This insulator sits under a 12.7 mm laminate plate and brings a 3.5 kV phase through it on an M6 stud. Its datum is the face towards the plate, z = 0, positive upward.

Above that face come, in order: a gasket 0.5 mm thick and 26 mm across, the plate with a 13 mm hole, another 0.5 mm gasket, and an upper insulator with a recess 13 mm wide and 8 mm deep. The stud should be surrounded by solid insulation all the way through the plate and some way into that recess.

Downward, the stud ends at z = −28.8. Its washers and nuts take 13 mm, the first washer being 12 mm across, and the transformer's lug needs about 2 mm more. Clamping is by the stud's nuts. Make 900 a year.

To line the hole in one piece, the insulator has its own spigot: 12.4 mm across in the 13 mm hole and 20 mm long. The recess ends 0.5 + 12.7 + 0.5 + 8 = 21.7 mm up. The spigot therefore enters it by 6.3 mm and stops 1.7 mm short, so the gaskets take the clamp force.

Glazed steatite suits the voltage and the compression. It is pressed along the stud's axis, with a loose 6.6 mm bore and no thread. That leaves 2.9 mm of wall in the spigot, whose end is chamfered for entry.

The body below the plate is 13 mm high, which leaves 28.8 − 13 − 13 = 2.8 mm of stud for the lug. It is 27 mm across to cover the gasket and tapers to 17 mm, still wider than the washer.

CAD program (build123d, mm):

```python
"""Lower cone."""

from build123d import *

CONE_FOOT = 27
CONE_BORE = 6.6
LOWER_H, LOWER_RIM, LOWER_TIP = 13, 8, 17
SPIGOT_D = 12.4
SPIGOT_L = 20
UP = (Align.CENTER, Align.CENTER, Align.MIN)

with BuildPart() as cone:
    with BuildSketch(Plane.XZ) as section:
        Polygon((0, -LOWER_H), (LOWER_TIP / 2, -LOWER_H), (CONE_FOOT / 2, -LOWER_RIM), (CONE_FOOT / 2, 0), (0, 0), align=None)
        fillet(section.vertices().filter_by(lambda v: v.X > 1), 1.5)
    revolve()
    Cylinder(SPIGOT_D / 2, SPIGOT_L, align=UP)
    chamfer(cone.edges().sort_by(Axis.Z)[-1], 0.5)
    Hole(CONE_BORE / 2)

result = cone.part
```
